One pin joins three parts of a lift linkage, and I'd like you to take it on. 200 a year.

From outside to inside the stack is: a tie link 12 mm thick, a 1 mm gap, a lever 20 mm thick, a 1 mm gap, and a push rod 12 mm thick, 46 mm in all. The lever's eye is 16 mm. The links turn on PTFE-lined bushes with a bore of 16.02 mm. Each part's thickness may vary by 0.05 mm.

The push rod loads the pin with 5.7 kN and the tie link with up to 5.1 kN the opposite way.

The pin goes in last, by hand, through a 22 mm hole in the frame wall, whose inner face is 9 mm from the tie link. It must come out again the same way for service. From inside there is little room to work.

The pin is fitted from one side only, so it has a head outside and an E-clip groove inside. The head is 19 mm across and 3 mm thick: it passes the 22 mm hole and leaves 6 mm to the wall.

The shank is 15.97 mm, loose enough to push in by hand. The groove starts 46.5 mm under the head, which gives the 46 mm stack 0.5 mm of end play, more than the parts' variation can use up.

Each link's force acts about 7 mm from the lever's face. The push rod bends the pin there with 5.7 kN × 7 mm = 40 N m, or 100 MPa. The groove, cut to a 12 mm root, lies beyond the last link and carries no bending.

Bending alone would allow a plain steel. The lined bushes, though, need a hard, smooth surface, so the pin is turned from 42CrMo4, hardened and ground. A 1 mm chamfer on the tip helps it find the three bores.

For service, a long screw pulls the pin out by an M6 thread in the centre of its head. The wall is 8 mm thick, so the head lies 14 mm below its outer face, with 1.5 mm of room round it, and a plain one would leave nothing to pull on; a push from inside moves the tip only 4 mm before it is flush with the push rod. The right wheel's gearbox, 12 mm outside the wall, reaches 1.5 mm into the head's path, so its rocker comes off first. The thread is 8 mm deep, in a hole drilled 11 mm deep and tapped before hardening. The hole ends 8 mm under the head, 5 mm short of the lever, where the bending is highest.

The model, in CadQuery:

```python
"""Long pin."""

import cadquery as cq

LEVER_Y = 114
LEVER_T = 20
LINK_T = 12
LINK_PIN = 16
LINK_GAP = 1
CLIP_ROOT = 12
CLIP_T = 1.3
PIN_TIP = 2.5
LINK_PLAY = 0.03
PIN_HEAD = (19, 3)
PULL_THREAD, PULL_DRILL = (6, 8), (5, 11)  # M6 for the screw that pulls the pin out, tapped before hardening
HEAD_PLAY, CLIP_PLAY = 0.1, 0.4  # over a stack of links and lever that are each faced to 0.05
ROD_Y = LEVER_Y - LINK_GAP - LINK_T
TIE_Y = LEVER_Y + LEVER_T + LINK_GAP

PIN_Y = TIE_Y + LINK_T + HEAD_PLAY
LONG_GRIP = PIN_Y - ROD_Y + CLIP_PLAY


def link_pin(length):
    """Hardened and ground; its head bears at z = 0, and its tip has a lead-in."""
    return (
        cq.Workplane("XY")
        .circle((LINK_PIN - LINK_PLAY) / 2)
        .extrude(-length)
        .faces("<Z")
        .edges()
        .chamfer(1)
        .faces(">Z")
        .workplane()
        .circle(PIN_HEAD[0] / 2)
        .extrude(PIN_HEAD[1])
        .faces(">Z")
        .edges()
        .chamfer(0.5)
    )


grip = LONG_GRIP

clip_groove = (
    cq.Workplane("XY", origin=(0, 0, -grip))
    .circle(LINK_PIN)
    .circle(CLIP_ROOT / 2)
    .extrude(-(CLIP_T + 0.05))
)

pin = link_pin(grip + CLIP_T + PIN_TIP).cut(clip_groove)
for d, depth in (PULL_THREAD, PULL_DRILL):
    pin = pin.faces(">Z").workplane(origin=(0, 0, 0)).hole(d, depth)

result = pin
```
